- The part guides the sliding post of a thigh hold-down, 40 mm square, which moves vertically over 80 mm.
- Datum: the centre line of a horizontal 50 mm square tube, welded to the part's rear wall.
- A locking plunger with an M16 barrel enters through the front wall at datum height, screwed into a nut welded outside.
- A plastic liner snaps onto each end. It fits a tube 50 mm outside and 46 mm inside, reaches 42 mm in and 18 mm down the outside, and has a hook 6 mm wide that catches in the rear wall 9 to 16 mm from the end.
- Load: 530 N upwards, possibly all on one roller 118 mm to the side.
- Indoor use, with sweat.
- 2,000 a year.

The liners fix the section, so this is a piece of 50 x 50 x 2 mm steel tube, sawn, drilled, welded and powder-coated with the frame.

The length is mine to choose. At 125 mm the two liners leave 41 mm free between them inside, and the plunger's barrel passes there without touching either. Outside, their skirts leave 89 mm of wall, enough for the 50 mm tube and its welds.

A one-sided load gives 530 x 0.118 = 63 N m. The middles of the liners are 83 mm apart, so each takes about 750 N, or under 0.5 MPa on its 40 x 42 mm face.

The front wall has a 17 mm hole, 58 mm above the lower end, which clears the M16 barrel. The rear wall has two 10 mm holes, each 12.5 mm from an end, for the liners' hooks. Round holes need only a drill.

The model, in CadQuery:

```python
"""Sleeve.

The origin is on the sleeve's axis at its lower end, 58 mm below the datum; z is up and the front wall is at -x.
SLEEVE_Z (the lower end) and THIGH_PIN_Z (the datum) are heights above the floor.
"""

import cadquery as cq

TUBE = 50
BEAM_H = 70
CORNER = 4
WALL = 2
KNOB_HOLE = 17
SLEEVE_L = 125
SLEEVE_Z = 384
THIGH_PIN_Z = 442
CATCH_HOLE = 10
CATCH_HOLE_Z = -12.5


def box_tube(plane, length, w=TUBE, h=TUBE):
    outer = cq.Workplane(plane).rect(w, h).extrude(length).edges("|Z").fillet(CORNER)
    inner = (
        cq.Workplane(plane)
        .rect(w - 2 * WALL, h - 2 * WALL)
        .extrude(length)
        .edges("|Z")
        .fillet(CORNER - WALL)
    )
    return outer.cut(inner)


def holes(plane, points, d, both=True):
    """Drills from the given plane, along its normal or both ways."""
    return cq.Workplane(plane).pushPoints(points).circle(d / 2).extrude(BEAM_H, both=both)


knob_hole = holes(
    cq.Plane.named("YZ", origin=(-BEAM_H, 0, 0)),
    [(0, THIGH_PIN_Z - SLEEVE_Z)],
    KNOB_HOLE,
    both=False,
)
catch_holes = holes(
    "YZ",
    [(0, -CATCH_HOLE_Z), (0, SLEEVE_L + CATCH_HOLE_Z)],
    CATCH_HOLE,
    both=False,
)

result = box_tube("XY", SLEEVE_L).cut(knob_hole).cut(catch_holes)
```
